- Holds the rear bearing of a wrist motor's shaft, closes the motor's barrel and carries the brake's fixed parts. Datum: the housing's end face and the shaft axis; heights count outward from the face.
- Housing: 50 mm bore behind the face. Three M3 studs pass into it at 29 mm radius, at 60°, 180° and 300°.
- Bearing: 17 × 26 × 5 mm, from -4 to +1 mm. It must take the shaft's thrust both ways.
- Inside the barrel: coil ends from 17 mm radius outward, up to -4 mm; rotor up to -8 mm.
- Turning brake parts start at +3.4 mm.
- Brake pin at 22 mm radius, at 240°, pushed sideways with 13 N. Its guide needs two M3 threads 6.2 mm further out and 8.5 mm to each side, and two 3 mm dowels 6.2 mm out and 3.2 mm to each side.
- Wires pass at 0° and 120°, outside 27 mm radius; the housing's wall is at 34 mm.
- 15,000 a year.

The bearing must run true to the housing, so the seat and the pilot that enters the 50 mm bore are turned surfaces, each with 0.004 mm of play on the radius. That makes this a turned part, in 6061-T6.

A lip above the bearing and a groove for a spiral ring below it hold the outer ring both ways. The seat continues as a neck with a 2.5 mm wall. At 15.5 mm radius it dips inside the coil ends with 1.5 mm to spare, and it stops 2 mm above the rotor. The bearing therefore costs almost no length.

The disc is 3 mm thick and 66 mm across, which leaves 0.4 mm under the turning brake parts. Two milled flats, 27 mm from the axis, open the way for the wires. The guide's holes are drilled in a jig, and the dowel holes reamed, because they set where the brake pin stands.

The part in FreeCAD (millimetres):

```python
"""Small carrier. The housing's end face, from which the brief counts heights, lies at z = 4 here; outward is +z."""

import FreeCAD as App
import Part
from FreeCAD import Vector
from math import cos, radians, sin

CLOSE_FIT = 0.004  # play of the seats of the shaft's bearings and their carrier, on the radius
LEAD = 0.5  # lead-in chamfers
CARRIER_T = 3
CARRIER_PILOT, CARRIER_LIP = 2, 2
CLIP_GROOVE = 0.7
CLIP_DEPTH = 0.4
CLIP_LAND = 1.3
SOLENOID_SCREW, GUIDE_DOWEL = (6.2, 8.5), (6.2, 3.2)  # outward from the pin, and to each side
KEY_D = 3
M3_CLEAR = 3.4


class Small:
    """The three wrists: size 14 gear, 50 mm motor."""
    bearing = (17, 26, 5)  # 6803 on the shaft
    stator_r = 25
    barrel_top = 4
    brake_r = 22
    post_r, post_angles = 29, (60, 180, 300)
    board_r, flat_r, flats, brake_angle = 33, 27, (0, 120), 240
    deck = barrel_top + CARRIER_T
    rear_bearing_top = deck - CARRIER_LIP
    rear_bearing_z = rear_bearing_top - bearing[2]


def polar(r, angle, z):
    return Vector(r * cos(radians(angle)), r * sin(radians(angle)), z)


DOWN = Vector(0, 0, -1)
UP = Vector(0, 0, 1)


def drilled(places, d, depth):
    return [Part.makeCylinder(d / 2, depth, at, DOWN) for at in places]


def carrier_shape(s):
    """It holds the fixed bearing, between its lip and a spiral ring: the gear's thrust (120 N on a large joint, either way) moves the shaft by 0.1 at most."""
    seat, pilot_z, low = s.bearing[1] / 2 + CLOSE_FIT, s.barrel_top - CARRIER_PILOT, s.rear_bearing_z - CLIP_GROOVE - CLIP_LAND
    pilot_r = s.stator_r - CLOSE_FIT
    outside = [(seat + 2.5, low), (seat + 2.5, pilot_z), (pilot_r - LEAD, pilot_z), (pilot_r, pilot_z + LEAD),
               (pilot_r, s.barrel_top), (s.board_r, s.barrel_top), (s.board_r, s.deck)]
    inside = [(seat + 0.3, low), (seat, low + 0.3), (seat, s.rear_bearing_top), (seat - 2, s.rear_bearing_top), (seat - 2, s.deck)]
    points = [Vector(r, 0, z) for r, z in outside + inside[::-1]]
    half_section = Part.Face(Part.makePolygon(points + points[:1]))
    return half_section.revolve(Vector(0, 0, 0), UP, 360)


def solenoid_place(s):
    return App.Placement(polar(s.brake_r, s.brake_angle, s.deck), App.Rotation(UP, s.brake_angle))


def flanking(x, y, z):
    return [Vector(x, side * y, z) for side in (1, -1)]


def carrier_holes(s):
    place = solenoid_place(s)
    screws, dowels = ([place.multVec(p) for p in flanking(*spot, 0)] for spot in (SOLENOID_SCREW, GUIDE_DOWEL))
    return (drilled([polar(s.post_r, a, s.deck) for a in s.post_angles], M3_CLEAR, CARRIER_T + 0.3)
            + drilled(screws, 3, CARRIER_T + 1)
            + drilled(dowels, KEY_D - 0.02, CARRIER_T + 0.5))


s = Small

piece = carrier_shape(s)
piece = piece.cut(Part.makeCylinder(s.bearing[1] / 2 + CLIP_DEPTH, CLIP_GROOVE, Vector(0, 0, s.rear_bearing_z - CLIP_GROOVE)))
for a in s.flats:
    flat = Part.makeBox(20, 2 * s.board_r, 4 * CARRIER_T, Vector(s.flat_r, -s.board_r, s.deck - 2 * CARRIER_T))
    piece = piece.cut(flat.rotated(Vector(0, 0, 0), UP, a))  # the wires pass here
for hole in carrier_holes(s):
    piece = piece.cut(hole)

result = piece
Part.show(result)
```
